Wanted: the fixed rack along which a drinks robot's cross slide drives itself. Coordinates: x forward from the machine's rear, y right from the glass's axis, z up from the table.

The pinion has module 2, 20 teeth, a 20° pressure angle and a thickness of 5, from z = 94.1 to 99.1. Its teeth are 2.99 thick at the pitch circle. Its axis is at y = 28 and travels from x = 129 to x = 279, where one tooth points straight at the rack. It pushes with 17 N in steady use and 50 N when its servo stalls.

The rack rests on the upper edge of the carriage's side plate at z = 94.1. That plate is 5 thick, from y = 53 to 58, runs from x = 75 to 303 and can be cut to suit. At the end of the carriage's travel, the frame's end panel comes to y = 68. Total play at the teeth should be about 0.3. Order quantity: 40 a year.

Since the pinion is 5 thick and the seat is level with its underside, I cut the rack from 5 mm acrylic by laser. The teeth then overlap over their full width, and no gear cutting is needed.

The pitch line lies 20 mm from the pinion's axis, at y = 48. Gaps are 3.29 wide there, which gives 0.3 of play against teeth of 2.99. They are 4.5 deep, so the pinion's tips keep 0.5 from the bottom. One gap sits at x = 279 to receive the tooth that points there, and the others follow every 6.28.

The pinion's tips reach 12.7 mm to each side of its axis, so 150 mm of travel needs about 175 of rack. Mine is 185, from x = 112 to 297.

Behind the gaps 8.5 mm of sheet remains. Three M3 screws go down through it at y = 55.5, over the middle of the side plate, into nuts in its edge.

The model, in CadQuery:

```python
"""Rack. Module 2, 20 degrees; a gap lies opposite the pinion's shaft at the front row.
x runs from the machine's rear, y from the glass's axis; the underside is drawn at z = 0 and sits 94.1 above the table."""

import math
import cadquery as cq

THIN = 5
CLEAR = {3: 3.4, 4: 4.5, 5: 5.5}
ROW_X = {"rear": 129, "front": 279}
ROW_GAP = ROW_X["front"] - ROW_X["rear"]
GLASS_X = ROW_X["front"]
CAR_U = (-66, 59)
CAR_SIDE_U = 53
MODULE, PINION_TEETH, BACKLASH, PINION_U = 2, 20, 0.3, 28
PINION_R = MODULE * PINION_TEETH / 2
RACK_X, RACK_SCREWS_X = (112, 297), (125, 205, 285)

pitch_u, step, flank = PINION_U + PINION_R, math.pi * MODULE, math.tan(math.radians(20))
half, tip, root = step / 4 + BACKLASH / 4, -MODULE, 1.25 * MODULE
gap = [(-half + tip * flank, tip), (-half + root * flank, root), (half - root * flank, root), (half - tip * flank, tip)]
gaps_x = [GLASS_X - step * k for k in reversed(range(-2, round(ROW_GAP / step) + 3))]

outline = [
    (RACK_X[0], CAR_U[1]),
    (RACK_X[0], pitch_u + tip),
    *[(x + dx, pitch_u + dy) for x in gaps_x for dx, dy in gap],
    (RACK_X[1], pitch_u + tip),
    (RACK_X[1], CAR_U[1]),
]

rack = (
    cq.Workplane("XY")
    .polyline(outline)
    .close()
    .pushPoints([(x, CAR_SIDE_U + THIN / 2) for x in RACK_SCREWS_X])
    .circle(CLEAR[3] / 2)
    .extrude(THIN)
)

result = rack
```
